The pedestal of a plant-room robot needs a skin on its left half, against drips, dust and a leaning hand of about 100 N. Measure x from the robot's middle plane, y rearward from the waist axis and z from the floor. Three spacers with M4 threads end at x 86, at y/z of −120/480, 75/480 and 40/660. The right half meets this one at x 0. On the waist axis, at z 714, turns a drum of 89 mm radius that reaches to x 51.3; its neck, 108 mm deep, leans 60° forward and 10° back. In front, a separate sill, glued into this half at z 663, closes the gap of about 44 mm between skin and drum, and sheds water outward. The hood's opening, with a seal, closes round the foot 92 mm from the middle, so the skin must go down to z 410 at least. Tooling money is short at 100 a year.

A shell about 380 mm high and 370 deep, but only 89 mm from middle to flank, is a shallow tray. Vacuum forming over one cheap tool suits that and this volume; an injection mould would never be paid back. I use ABS with a 3 mm wall, routed and painted.

The tool pulls sideways, so nothing may stand square to the middle plane. The front falls back by 1.2° toward the flank, and the back by about 3°. Outer edges are rounded to 8 mm, so the sheet isn't stretched thin there. The front leans back 26°, which gives the bowing torso its room.

The flank's inside lies at x 86, flat on the spacers, with three 4.5 mm holes. At the middle I trim 0.15 mm short, half of the seam. The slot for the drum is routed to x 52.5, which leaves 1.2 mm. It is open above z 663 in front and above z 722 behind, because the neck leans much further forward.

CAD program (FreeCAD, mm):

```python
"""Left pedestal cover."""

import math
import FreeCAD as App
import Part
from FreeCAD import Vector

WAIST_Z = 714  # waist pitch axis
SEAM = 0.3  # between two covers
SHELL_WALL = 3
PEDESTAL_W, PEDESTAL_Z = 178, (400, 783)
SLOPE_TOP, SLOPE = -62, 26  # the front's top edge, and its lean
PEDESTAL_BACK = (92, 122)  # at top and foot
SLOT_W = 105
DARK_TOP = 133
FAR = 2000


def block(xs, ys, zs):
    return Part.makeBox(*(abs(b - a) for a, b in (xs, ys, zs)), Vector(min(xs), min(ys), min(zs)))


def facets(sections, radius):
    """The convex body through the four-cornered sections, with all edges rounded."""
    first, middle, last = sections
    outlines = [first, last]
    for a, b in ((first, middle), (middle, last)):
        for i, j in ((0, 1), (1, 2), (3, 0)):  # top, back, front
            outlines.append([a[i], a[j], b[j], b[i]])
    outlines.append([s[2] for s in sections] + [s[3] for s in reversed(sections)])  # foot
    skin = Part.makeCompound([Part.Face(Part.makePolygon(o + o[:1])) for o in outlines])
    skin.sewShape()
    core = Part.makeSolid(skin.Shells[0])
    rounded = core.makeOffsetShape(radius, 1e-4, join=0)
    return Part.makeSolid(rounded.Shells[0])


LEG_POSTS = [(-120, 480), (75, 480), (40, 660)]
DOWN_SLOPE = Vector(0, -math.sin(math.radians(SLOPE)), -math.cos(math.radians(SLOPE)))
PEDESTAL_EDGE = 8
NOSE_DRAFT = 1.2
SLOT_END = (PEDESTAL_Z[1] + DOWN_SLOPE.z * DARK_TOP, WAIST_Z + 8)  # its height in front and behind
NOSE_FALL = math.tan(math.radians(NOSE_DRAFT))


def pedestal_body(side, wall):
    """Its flank is flat, with shallow bevels toward the front, the top and the back."""
    sections, top, foot = [], PEDESTAL_Z[1], PEDESTAL_Z[0] - 25
    lean, rake = math.tan(math.radians(SLOPE)), (PEDESTAL_BACK[1] - PEDESTAL_BACK[0]) / (top - PEDESTAL_Z[0])
    for x, front, rest in ((-14, -14 * NOSE_FALL, -0.5), (66, 66 * NOSE_FALL, 4), (PEDESTAL_W / 2 - PEDESTAL_EDGE, 9, 11)):
        fronts, backs = [], []
        for z in (top - PEDESTAL_EDGE - rest, foot):
            fronts.append(Vector(side * x, SLOPE_TOP - (top - z) * lean + (PEDESTAL_EDGE + front) * math.hypot(1, lean), z))
            backs.append(Vector(side * x, PEDESTAL_BACK[0] + (top - z) * rake - PEDESTAL_EDGE - rest, z))
        sections.append([fronts[0], backs[0], backs[1], fronts[1]])
    return facets(sections, PEDESTAL_EDGE - wall)


side = 1

p = pedestal_body(side, 0)
p = p.common(block((side * SEAM / 2, side * FAR), (-FAR, FAR), (PEDESTAL_Z[0], FAR)))
p = p.cut(pedestal_body(side, SHELL_WALL))
for way, z in zip((-1, 1), SLOT_END):
    p = p.cut(block((-SLOT_W / 2, SLOT_W / 2), (0, way * FAR), (z, FAR)))
for y, z in LEG_POSTS:
    p = p.cut(Part.makeCylinder(4.5 / 2, 6, Vector(side * (PEDESTAL_W / 2 + 1), y, z), Vector(-side, 0, 0)))

result = p.removeSplitter()
Part.show(result)
```
